In the nose of a survey aircraft an upright piece ties the landing gear's mounting plate to the battery tray above it. Heights are from the boom's axis: the plate is 6 mm thick with its underside at -58 and offers a tab 30 mm wide and 3 mm long on the centre line, the tray is 3 mm thick with its underside at -11, and the fuselage's inner wall is about 70 mm out on each side and rounds in toward the floor. A two-wheel touchdown pushes up with 260 N on a line 48 mm behind this piece; a twin 53 mm behind it takes most of that, while this one keeps the plate from tipping when the wheels drag. Cooling air from 735 mm² of inlets has to pass it, and 30 a year are needed.

This is a flat web loaded in its own plane, so it is cut by laser from 3 mm birch plywood and varnished except on its glue faces.

It stands from -57.5 to -11 and is up to 128 mm wide, with lower corners that follow the shell. Two tabs 16 mm wide, 44 mm apart, go up through the tray. A notch in the lower edge takes the gear plate's tab with 0.3 mm of play across. The parts therefore locate each other before they are glued.

A web right across the fuselage would dam the air. A slot of 70 x 20 mm opens about 1,300 mm², well over the inlets' area. It leaves 10 mm of wood above, 11 mm over the notch, and nearly 30 mm at each side, where the load passes between plate and tray.

The part in OpenSCAD (millimetres):

```openscad
// Front gear bulkhead, drawn lying flat: X runs across to the left, Y up from the boom's axis, Z forward.

$fn = 96;
eps = 0.01;

PLAY = 0.3;  // of tabs, tubes and plugs that are bonded into cut or sintered holes; a jig lines them up
PLY = 3;
THICK_PLY = 6;
POD_ROWS = [  // x, half width, bottom, top, fullness (2 is an ellipse), height of the widest line
    [-597, 12.5, -12.5, 12.5, 2, 0], [-537, 25, -25, 24, 2.1, 0], [-490, 38, -37, 35, 2.3, 0], [-443, 51, -47, 44, 2.5, 0],
    [-400, 60, -53, 51, 2.7, 0], [-370, 65, -60, 55, 2.8, 0], [-338, 70, -81, 58, 2.9, 0], [-300, 73, -101, 60, 3, 0],
    [-240, 75, -116, 62, 3.2, 0], [-160, 75, -121, 63, 3.2, 0], [-80, 75, -117, 64, 3.2, 0], [-20, 75, -106, 64, 3.2, 0],
    [17, 74.5, -91, 64, 3.2, 0], [42, 74, -76, 64, 3.2, 0], [66, 73.5, -66, 64, 3.2, 0], [90, 73, -63, 64, 3.2, 0],
    [200, 70, -63, 64, 3.2, 0], [245, 66, -60, 62, 3, 0], [290, 57, -54, 58, 2.7, 2], [325, 45, -44, 50, 2.4, 5],
    [343, 34, -32, 42, 2.1, 8], [351, 26, -18, 37, 2, 10]];
RIM = 2.8;  // wall at rebates and spigots
DECK_Z = -8;  // top of tray and shelf
BOW_X = 100;
GEAR_PLATE = [50, 76];
GEAR_PLATE_Z = -58;
GEAR_TAB = 30;
BULKHEAD_X = BOW_X + GEAR_PLATE[0] / 2;
BULKHEAD_TABS = [22, 16];
CURVE_STEPS = 24;  // facets between two points of the outline

function rate(column, k) =
    (POD_ROWS[k + 1][column] - POD_ROWS[k][column]) / (POD_ROWS[k + 1][0] - POD_ROWS[k][0]);

function slope(column, k) =
    k == 0 ? rate(column, 0) :
    k == len(POD_ROWS) - 1 ? rate(column, k - 1) :
    let (p = rate(column, k - 1), q = rate(column, k))
    p * q > 0 ? 2 * p * q / (p + q) : 0;

// Value at t, from 0 to 1, of the cubic from a to b with end slopes u and v
function cubic(a, b, u, v, t) =
    pow(1 - t, 2) * ((1 + 2 * t) * a + t * u) + t * t * ((3 - 2 * t) * b + (t - 1) * v);

// Half width, bottom, top, fullness and widest line at x, on curves that never overshoot the rows.
function pod_curve(x) =
    let (
        k = max([for (i = [0 : len(POD_ROWS) - 2]) if (i == 0 || POD_ROWS[i][0] <= x) i]),
        step = POD_ROWS[k + 1][0] - POD_ROWS[k][0],
        t = (x - POD_ROWS[k][0]) / step
    )
    [for (c = [1 : 5])
        cubic(POD_ROWS[k][c], POD_ROWS[k + 1][c], step * slope(c, k), step * slope(c, k + 1), t)];

// The point that lies depth under the skin, at an angle round the section: 0 is the left side, 90 the top.
function pod_point(x, angle, depth = 0) =
    let (
        here = pod_curve(x), ahead = pod_curve(x + 1), behind = pod_curve(x - 1),
        signs = [-1, 1, -1],
        size = [for (k = [0 : 2]) here[k] + signs[k] * depth * norm([1, (ahead[k] - behind[k]) / 2])],
        full = here[3], mid = here[4],
        c = cos(angle), s = sin(angle),
        height = (s > 0 ? size[2] : size[1]) - mid,
        r = pow(pow(abs(c / size[0]), full) + pow(abs(s / height), full), -1 / full)
    )
    [r * c, mid + r * s];

// Tangents of the smooth spline through points p, from the given first and last ones
function sweep(p, first, i) =
    i == 0 ? [0, first] :
    let (before = sweep(p, first, i - 1), g = 1 / (4 - before[0]))
    [g, g * (3 * (p[i + 1] - p[i - 1]) - before[1])];

function tangent(p, first, last, i) =
    i == 0 ? first :
    i == len(p) - 1 ? last :
    let (s = sweep(p, first, i))
    s[1] - s[0] * tangent(p, first, last, i + 1);

// The outline across X: a left and a right curve that meet level at the keel and the crown.
module pod_section(x, depth = 0) {
    points = [for (k = [0 : 16]) pod_point(x, -90 + 180 * k / 16, depth)];
    step = PI / 16;
    mid = pod_curve(x)[4];
    first = [step * (mid - points[0][1]), 0];
    last = [step * (mid - points[16][1]), 0];
    // the curve runs out level to the left at the keel and comes back level at the crown
    tangents = [for (k = [0 : 16]) tangent(points, first, last, k)];
    left = [
        for (k = [0 : 15], j = [0 : CURVE_STEPS - 1])
            cubic(points[k], points[k + 1], tangents[k], tangents[k + 1], j / CURVE_STEPS),
        points[16]
    ];
    right = [for (k = [len(left) - 2 : -1 : 1]) [-left[k][0], left[k][1]]];
    polygon(concat(left, right));
}

module between(low, high, half = 90) {
    intersection() {
        children();
        translate([-half, low]) square([2 * half, high - low]);
    }
}

module slot(length, width) {
    hull()
        for (side = [-1, 1])
            translate([side * (length - width) / 2, 0]) circle(d = width);
}

linear_extrude(PLY)
    difference() {
        union() {
            between(GEAR_PLATE_Z + 0.5, DECK_Z - PLY, 64)
                pod_section(BULKHEAD_X + PLY, RIM + 0.15);
            for (side = [-1, 1])
                translate([side * BULKHEAD_TABS[0] - BULKHEAD_TABS[1] / 2, DECK_Z - PLY - eps])
                    square([BULKHEAD_TABS[1], PLY + eps]);
        }
        translate([0, GEAR_PLATE_Z])
            square([GEAR_TAB + PLAY, 2 * THICK_PLY], center = true);
        translate([0, -31])
            slot(70, 20);
    }
```
